Cover the shoulder drive and wiring on the outer face of a lifting suit's left upper arm. Heights count from that plate, x from the shoulder axis toward the elbow. The drive is 116 mm across. Its flange, 53 mm up, has M3 threads at 53 mm radius, at ±60° and ±150°; its circuit board and leads reach 101 mm, with programming pads near x = -3. A cable junction, 24 x 44 x 20 mm, sits at (112, -8), and the plate has an M4 thread at (190, -26). At x = 270 stands the elbow's own cover, 119 mm across, whose hood overhangs from x = 186 at 64.6 mm height and takes leads from below. Two looms need 17 mm bushes, and a vent plug a 6 mm hole. Stay under 120 mm. It sees knocks only, indoors; ten a year.

Two heights are needed, so this is two faceted boxes grown into one: 107 mm over the drive, and 64 mm along the shank, which lies 0.6 mm under the elbow's hood. The hood also overlaps the shank's screw, so this cover goes on before the elbow's and comes off after it. A 120 mm round cut clears the elbow cover by 0.5 mm. Sintered PA12 suits ten a year and lets pillars, ports and slots come out in one piece, with 2.4 mm sides and 2 mm roofs.

Four 10 mm pillars reach down to the drive's flange. The M3 heads sink deep into them and clamp only 2.5 mm of nylon, so short screws do. A fifth pillar takes the M4 screw at the shank.

A 22 x 24 mm window opens over the programming pads, with two pilot holes for its lid. Loom holes of 17 mm pierce the side walls high up, and an opening in the shank's roof passes the elbow's leads. Four slots there let warm air out. A raised panel, 2.5 mm high, lies on the large roof.

The loom hole in the long side wall sits at x = 78, where the bush's 22 mm flange lies flat all round and ends 0.6 mm short of the rounded corner. At x = 84 the hole would run almost 3 mm onto that corner, and the flange would stand up to 1.9 mm off the wall.

CAD program (CadQuery, mm):

```python
"""Upper arm cover left.

Drawn for the right arm, then mirrored: the plate's outer face lies at z = -17, and the cover rises from it toward -z."""

import math
import cadquery as cq

CLEAR = {3: 3.4, 4: 4.5, 5: 5.5, 6: 6.6, 8: 9}
TAPPING_PILOT = 2.8
WALL = 2  # sintered covers
PLATE = 15
DRIVE_D = 116
LONG_CUP = 22
MOUNT_Z = 2  # the plate that carries the drive lies from here to MOUNT_Z + PLATE
MOTOR_FLANGE_Z = (44, 48)
CAP_Z = 102
CAP_WAY = (70, 22, 24)


def polar(radius, angle):
    return radius * math.cos(math.radians(angle)), radius * math.sin(math.radians(angle))


CAP_BOLTS = [polar(53, a) for a in (60, 150, -150, -60)]
GROMMET = (12.4, 17)
SHOULDER_TOP, SHANK_TOP = CAP_Z + LONG_CUP, 81
UPPER_ARM_L = 270
SHOULDER_BOX = [(-62, -26), (-26, -62), (92, -62), (120, -44), (120, 24), (95, 62), (-26, 62), (-62, 26)]
UPPER_ARM_SHANK = [(100, -44), (UPPER_ARM_L - 20, -40), (UPPER_ARM_L - 20, 22), (100, 22)]
SERVICE_PLATE, SERVICE_WINDOW, SERVICE_BOLTS = (30, 48, 3, -3), (22, 24), [(0, -19), (0, 19)]
BREATHER_AT = (25, 16)
BREATHER_D = 6
ARM_PORTS = {"in": ((78, -62, 71 + LONG_CUP), (0, -1, 0)), "out": ((107.5, 43, 71 + LONG_CUP), (38, 25, 0))}  # on the cover, and the way out


def outline(points, radius):
    """A flat polygon with rounded corners."""
    return cq.Sketch().polygon([*points, points[0]]).vertices().fillet(radius)


def inset(points, by):
    """The corners of a counterclockwise polygon whose sides have moved inward."""
    spots = [cq.Vector(*p) for p in points]
    normals = [cq.Vector(0, 0, 1).cross(b - a).normalized() for a, b in zip(spots, spots[1:] + spots[:1])]
    moved = [p + (normals[k - 1] + n) * (by / (1 + normals[k - 1].dot(n))) for k, (p, n) in enumerate(zip(spots, normals))]
    return [(p.x, p.y) for p in moved]


def faceted(levels, radius, wall=0):
    """A body through outlines [(height, points), ...]; with wall, the room inside it, open at the first."""
    if wall:
        heights = [h for h, _ in levels]
        heights = [heights[0] - 1, *heights[1:-1], heights[-1] - wall]
        levels = [(h, inset(points, wall * 1.2)) for h, (_, points) in zip(heights, levels)]
        radius = max(radius - wall, 1)
    sketches = [outline(points, radius).moved(cq.Location(cq.Vector(0, 0, h))) for h, points in levels]
    return cq.Workplane("XY").placeSketch(*sketches).loft(ruled=True)


def rod(d, z0, z1, points):
    """Upright cylinders at points."""
    return cq.Workplane("XY", origin=(0, 0, z0)).pushPoints(points).circle(d / 2).extrude(z1 - z0)


UPPER_ARM_COVER_BOLT = (190, -26)

z0 = MOUNT_Z + PLATE
box = [(z0, SHOULDER_BOX), (SHOULDER_TOP - 16, SHOULDER_BOX), (SHOULDER_TOP, inset(SHOULDER_BOX, 11))]
shank = [(z0, UPPER_ARM_SHANK), (SHANK_TOP - 14, UPPER_ARM_SHANK), (SHANK_TOP, inset(UPPER_ARM_SHANK, 12))]
x = SERVICE_PLATE[3]
screws = [(x + u, v) for u, v in SERVICE_BOLTS]
flange = MOTOR_FLANGE_Z[1] + LONG_CUP

# the four pillars by which the cover stands on the motor's flange, and the service plate's screw bosses
box_room = (
    faceted(box, 8, WALL)
    .cut(rod(10, flange, SHOULDER_TOP, CAP_BOLTS))
    .cut(rod(8, SHOULDER_TOP - 7.5, SHOULDER_TOP, screws))
)
# a boss for an M4 screw whose head lies 4 above the plate
shank_room = faceted(shank, 4, WALL).cut(rod(13, z0, SHANK_TOP, [UPPER_ARM_COVER_BOLT]))

part = (
    faceted(box, 8)
    .union(faceted(shank, 4))
    .cut(rod(DRIVE_D + 4, 0, CAP_Z, [(UPPER_ARM_L, 0)]))
    .cut(box_room)
    .cut(shank_room)
    .cut(rod(CLEAR[3], flange, SHOULDER_TOP, CAP_BOLTS))
    .cut(rod(6.6, flange + 2.5, SHOULDER_TOP + 1, CAP_BOLTS))
    .cut(rod(CLEAR[4], z0, SHANK_TOP, [UPPER_ARM_COVER_BOLT]))
    .cut(rod(8.4, z0 + 4, SHANK_TOP + 1, [UPPER_ARM_COVER_BOLT]))
    .cut(rod(TAPPING_PILOT, SHOULDER_TOP - 8, SHOULDER_TOP, screws))
)

# raised panel
panel = outline([(34, -42), (84, -42), (98, -30), (98, 18), (84, 42), (34, 42)], 4)
part = part.union(cq.Workplane("XY", origin=(0, 0, SHOULDER_TOP)).placeSketch(panel).extrude(2.5))

# window over the board's programming pads
part = part.cut(cq.Workplane("XY", origin=(x, 0, SHOULDER_TOP)).box(*SERVICE_WINDOW, 4 * WALL))

for point, way in ARM_PORTS.values():
    port = cq.Workplane(cq.Plane(origin=point, normal=way))
    part = part.cut(port.workplane(offset=-6).circle(GROMMET[1] / 2).extrude(7))

part = part.cut(rod(BREATHER_D, SHOULDER_TOP - 2 * WALL, SHOULDER_TOP, [BREATHER_AT]))

# the elbow's leads
part = part.cut(
    cq.Workplane("XY", origin=(UPPER_ARM_L - CAP_WAY[0] + 2, 0, SHANK_TOP)).box(CAP_WAY[1] + 4, CAP_WAY[2], 4 * WALL)
)

# vents
part = part.cut(
    cq.Workplane("XY", origin=(0, 0, SHANK_TOP))
    .pushPoints([(128 + 14 * k, -10) for k in range(4)])
    .box(5, 24, 4 * WALL)
)

result = part.mirror("XY")
```
